This cover closes the left flank of a forklift above its steel skin, beside battery and switchgear. It also lets in cooling air for the inverters: at least 35 cm², toward its rear end. 120 a year.

Positions are behind the drive axle and above the floor.

- Opening: from 690 to 1,720. The skin's upper edge falls from height 777 at the rear to 522 at the front. The top runs from about 1,190 at the rear to 1,080 at the front, beside the hood.
- The hood's edge is 552 from the truck's middle. The cover may reach out to 640.
- Two steel brackets hold it from inside. Their 50 x 50 pads lie 619 from the middle, at 703 to 753 and height 592, and at 1,356 to 1,406 and height 815.

It carries only knocks and its own weight, and comes off for service. Painted steel surrounds it, so the colour should be in the material.

At 120 a year, a panel over a metre long suits thermoforming: one simple tool and self-coloured ABS. The wall is 3 mm.

The cover is a tub 66 mm deep, with its rim 556.5 mm from the truck's middle, 4.5 mm outside the hood. Its face lies at 622 mm, which puts the inside on the bracket pads. Every side leans at least 3.5 mm over the depth, or 3°, so that the part leaves the tool. The upper sides lean in much more, toward the hood. The face meets the sides in a 12 mm radius.

A recess 15 mm deep stiffens the large face. It ends short of both pads, which need flat ground for their adhesive.

Three shallow gills at the rear are opened on the router with slots 14 mm wide and 103 mm long. They give 42 cm² of inlet.

The part in build123d (millimetres):

```python
"""Left side cover: x runs forward from the drive axle, y up from the floor, and -z outward from a plane 556 off the truck's middle."""

from functools import cache
from math import hypot, radians, sin, tan
from build123d import *

SHELL, RIM_GAP = 3, 1.5  # wall of the thermoformed covers, and the usual gap under their rims; this one has COVER_RIM
CUT = Mode.SUBTRACT
DOWN = (0, 0, -1)
BELT_X, BELT_Z, BELT_SLOPE = -700, 500, 0.25  # the slanted line where the orange skin turns in


def belt(x):
    return BELT_Z - BELT_SLOPE * (x - BELT_X)


VENT_W = 14
COVER_DEEP = 66
COVER_RIM = 0.5
SIDE_COVER = [(-1712, belt(-1712) + 25, 14), (-692, belt(-692) + 25, 14), (-692, 1078, 30), (-778, 1128, 100), (-1320, 1184, 600), (-1712, 1188, 14)]
SIDE_COVER_SLOPES = [3.5, 8, 45, 58, 58, 3.5]
SIDE_RECESS = [(-1200, 985, 25), (-1180, 810, 150), (-1132, 722, 25), (-745, 632, 20), (-745, 935, 25)]
GILL, GILL_STEP = [(-1656, 1000, 9), (-1618, 884, 9), (-1582, 880, 9), (-1620, 998, 9)], (52, -10)
GILL_SLOTS = [[(x + k * GILL_STEP[0], z + k * GILL_STEP[1]) for x, z in ((-1632, 983), (-1605, 898))] for k in range(3)]  # the cooling air enters here


def outline(points, plane=Plane.XY):
    """A sketch through (u, v) or (u, v, corner radius)."""
    corners, count = [], len(points)
    for k, p in enumerate(points):
        here = Vector(p[0], p[1])
        if len(p) < 3 or not p[2]:
            corners.append((here, None, here))
            continue
        back, ahead = ((Vector(*points[j % count][:2]) - here).normalized() for j in (k - 1, k + 1))
        half = radians(back.get_angle(ahead)) / 2
        reach = p[2] / tan(half)
        corners.append((here + back * reach, here + (back + ahead).normalized() * (p[2] / sin(half) - p[2]), here + ahead * reach))
    edges = []
    for k, (start, middle, end) in enumerate(corners):
        if middle is not None:
            edges.append(Edge.make_three_point_arc(start, middle, end))
        if (corners[(k + 1) % count][0] - end).length > 1e-6:
            edges.append(Edge.make_line(end, corners[(k + 1) % count][0]))
    return plane * Face(Wire(edges))


def shifted(a, b, c, first, second):
    """The corner b when a-b moves to its left by first, and b-c by second."""
    u, v = (Vector(*b[:2]) - Vector(*a[:2])).normalized(), (Vector(*c[:2]) - Vector(*b[:2])).normalized()
    along = (first * u.dot(v) - second) / u.cross(v).Z
    return b[0] - u.Y * first + u.X * along, b[1] + u.X * first + u.Y * along


def moved_in(points, by, less=0):
    """An anticlockwise outline with each side moved in by its own amount, and its corner radii smaller by less."""
    count = len(points)
    by = by if isinstance(by, list) else [by] * count
    return [(*shifted(points[k - 1], p, points[(k + 1) % count], by[k - 1], by[k]), p[2] - less if len(p) > 2 else 0) for k, p in enumerate(points)]


def tapered(*levels, plane=Plane.XY):
    """A solid with straight sides through outlines at heights: (z, points)."""
    return Solid.make_loft([outline(points, plane.offset(z)).outer_wire() for z, points in levels], ruled=True)


def tub(points, deep, slopes, edge, wall=0, rim=RIM_GAP):
    """The body of a formed cover, open at z = rim, with each side drawn in by its slope; with wall, the room inside it, run on past the rim."""
    off = [wall * hypot(1, s / deep) for s in slopes]
    solid = tapered(*((z, moved_in(points, [s * z / deep + o for s, o in zip(slopes, off)], wall)) for z in (rim - 2 * wall, deep - wall)))
    return solid.fillet(edge - wall, solid.faces().sort_by(Axis.Z)[-1].edges())


def dent(points, top, deep, slope, wall=0):
    """What a recess takes from the face of a cover at z = top; with wall, from the room under it."""
    off = wall * hypot(1, slope / deep)
    return tapered(*((top - d, moved_in(points, slope * d / deep - off, slope * d / deep - off)) for d in (deep + wall, -1)))


def slots(lines, width, top, deep):
    """Slots between (x, y) ends, down from z = top."""
    with BuildSketch(Plane.XY.offset(top), mode=Mode.PRIVATE) as sketch:
        for a, b in lines:
            SlotCenterPoint(((a[0] + b[0]) / 2, (a[1] + b[1]) / 2), b, width)
    extrude(sketch.sketch, amount=deep, dir=DOWN, mode=CUT)


def side_cover_body(wall):
    with BuildPart() as p:
        add(tub(SIDE_COVER, COVER_DEEP, SIDE_COVER_SLOPES, 12, wall, COVER_RIM))
        add(dent(moved_in(SIDE_RECESS, 0, -8), COVER_DEEP, 15, 22, wall), mode=CUT)
        with Locations(*[(k * GILL_STEP[0], k * GILL_STEP[1]) for k in range(3)]):
            add(dent(GILL, COVER_DEEP, 5, 7, wall), mode=CUT)
        fillet([e for w in p.faces().sort_by(Axis.Z)[-1].inner_wires() for e in w.edges()], 9 - wall)
    return p.part


@cache
def make_right_side_cover():
    with BuildPart() as p:
        add(side_cover_body(0))
        add(side_cover_body(SHELL), mode=CUT)
        slots(GILL_SLOTS, VENT_W, COVER_DEEP, 10)
    return p.part


piece = make_right_side_cover()
plane = Plane.XY

with BuildPart() as p:
    add(piece.mirror(plane))

result = p.part
```
